A tiny slide switch sits inside the round hub of a spinning toy, out of a finger's reach. This part brings its movement outside. Radii are from the spin axis, heights from the circuit board's top.

- Switch: front face at radius 11.3. Its knob is 1.3 mm wide and 0.8 thick, stands out by 1.5, is centred at height 0.7 and moves 1.5 mm sideways with about 1.5 N.
- Hub wall: from radius 13.1 to 14.2, with a slot 5.3 mm wide, closed above at height 2.5.
- It is pushed on the knob before the board is lowered into the hub. The slot is open at the top until the hub's cover closes it.
- At 2,450 rpm it must not fly out.
- A child's fingertip has to find and move it.
- One per toy, 200,000 a year.

Everything here can lie in one flat outline, so the slider is a 2.2 mm thick ABS moulding from a very simple mould. It fits between the board and the slot's top with 0.1 and 0.2 mm to spare.

At the back a fork takes the knob. Its gap is 1.26 mm, so it grips the 1.3 mm knob lightly and stays on during assembly, and small chamfers guide it on.

The grip alone shouldn't hold it against the spin. A flange 6.8 mm wide lies behind the wall, wider than the 5.3 mm slot, and keeps it in. At either end of its travel it still overlaps the wall by 1.5 mm, on one side.

The stem is 3.4 mm wide. With 1.5 mm of movement that leaves 0.2 mm at each end of the slot, so the switch's own stops act first. The nose stands 1.6 mm out of the wall, with rounded corners and a shallow hollow for the fingertip.

CAD program (CadQuery, mm):

```python
"""Switch slider. From its back at x = 0: a flange that the hub's wall keeps in, a fork for the switch's knob, and a notched nose for the finger.
In the toy, x = 0 is at radius 11.4 and z = 0 at height 0.1."""

import cadquery as cq

TOWER_R = 14.2
SWITCH_R = 9.7
SWITCH_SIZE = (2.6, 6.7, 1.4)
SWITCH_BACK = 1
KNOB_W = 1.3
KNOB_L = 1.5
SWITCH_FRONT = SWITCH_SIZE[0] - SWITCH_BACK
SLIDER_W, SLIDER_H, SLIDER_FLANGE, SLIDER_PROUD, SLIDER_PLAY, SLIDER_GRIP = 3.4, 2.2, (1, 6.8), 1.6, 0.1, 0.04

reach = TOWER_R + SLIDER_PROUD - (SWITCH_R + SWITCH_FRONT + SLIDER_PLAY)
low_side = (False, True, False)

nose = cq.Workplane("XY").box(reach, SLIDER_W, SLIDER_H, centered=low_side)
notch = cq.Workplane("XY").center(reach + 0.5, 0).circle(0.8).extrude(SLIDER_H)
fork = cq.Workplane("XY").box(KNOB_L, KNOB_W - SLIDER_GRIP, SLIDER_H, centered=low_side)

flange_edges = cq.selectors.BoxSelector(
    (SLIDER_FLANGE[0] - 0.1, -SLIDER_FLANGE[1], 0), (SLIDER_FLANGE[0] + 0.1, SLIDER_FLANGE[1], SLIDER_H)
)
fork_mouth = cq.selectors.BoxSelector((-0.1, -KNOB_W, 0), (0.1, KNOB_W, SLIDER_H))

result = (
    cq.Workplane("XY")
    .box(*SLIDER_FLANGE, SLIDER_H, centered=low_side)
    .union(nose)
    .edges("|Z and >X")
    .fillet(0.5)
    .edges("|Z")
    .edges(flange_edges)
    .fillet(0.25)
    .cut(notch)
    .cut(fork)
    .edges("|Z")
    .edges(fork_mouth)
    .chamfer(0.2)
)
```
